Each drive wheel of a 125 kg outdoor robot is pressed to the road by a shock absorber. Its upper eye hangs beside a post of the frame, and this part carries the eye. The datum is the post's outer face.

- Post: steel tube, 30 mm square, 2 mm wall. An 18 mm hole passes through both walls, square to the datum.
- Eye: 25 mm wide. Its near face lies 10 mm outside the datum.
- The eye turns on a 10 mm shoulder screw with an M8 thread 13 mm long.
- Load: 600 N vertically at the middle of the eye, when the whole robot stands on its two drive wheels.
- Rain and road spray.
- 240 a year.

The eye hangs to one side, so the part has to work as a short cantilever. A plain pin through both walls of the post does that better than a nut on one thin wall.

It is turned from S235 bar, which welds to the post. At 17.9 mm diameter it slips into the 18 mm holes. Its length is 43 mm: 10 mm out to the eye, 30 mm through the tube, and 3 mm beyond the far wall, which gives the second weld a corner to lie in.

The M8 thread is blind and 16 mm deep, so the screw's 13 mm never reaches the bottom and the shoulder seats on the end face. At the post's outer wall the load bends the boss with 600 × 22.5 = 13,500 N mm. The section round the thread has 540 mm³, so the stress is 25 MPa. Both ends have 0.5 mm chamfers.

The model, in build123d:

```python
"""Shock boss. z = 0 is its end face at the eye, 10 mm outside the post's outer face; z points away from the post."""

from functools import cache
from build123d import *

TUBE = 30
RAIL_X = 190
HUB_PLATE_X = 240
LINK_EYE_W = 16
LINK_FLOAT = 2  # this and LINK_EYE_W serve only the length of another boss, LINK_BOSS_L
SHOCK_EYE_W = 25
SHOCK_BOSS_D = 18
PITCH = {3: 0.5, 4: 0.7, 5: 0.8, 6: 1, 8: 1.25}
THREAD_DEPTH = {3: 7, 4: 9, 5: 13, 6: 16, 8: 16}  # of blind holes


def outline(points, radius=0):
    """A polygon, its corners rounded."""
    with BuildSketch() as sketch:
        with BuildLine():
            Polyline(*points, close=True)
        make_face()
        if radius:
            fillet(sketch.vertices(), radius)
    return sketch.sketch if sketch.face().normal_at().Z > 0 else Sketch([-sketch.face()])


def turned(section):
    """A section of (radius, z) corners, revolved about z."""
    return revolve(Plane.XZ * outline(section), Axis.Z, mode=Mode.PRIVATE)


@cache
def blind_thread(d):
    """A tapped blind hole below z = 0, with its core hole and the drill's point."""
    depth = THREAD_DEPTH[d]
    core, drilled = round(d - PITCH[d] + 0.01, 1) / 2, depth + 2.5 * PITCH[d]
    return turned([(0, 0.1), (0, -drilled - 0.6 * core), (core, -drilled), (core, -depth), (d / 2, -depth), (d / 2, 0.1)])


SHOCK_BOSS_L, LINK_BOSS_L = (HUB_PLATE_X - eye - RAIL_X + TUBE / 2 + 3 for eye in (SHOCK_EYE_W, LINK_EYE_W + LINK_FLOAT))


def post_boss_section(length, d=SHOCK_BOSS_D):
    r = d / 2 - 0.05
    return [(0, -length), (r - 0.5, -length), (r, 0.5 - length), (r, -0.5), (r - 0.5, 0), (0, 0)]


length = SHOCK_BOSS_L
d = SHOCK_BOSS_D

with BuildPart() as boss:
    add(turned(post_boss_section(length, d)))
    add(blind_thread(8), mode=Mode.SUBTRACT)

result = boss.part
```
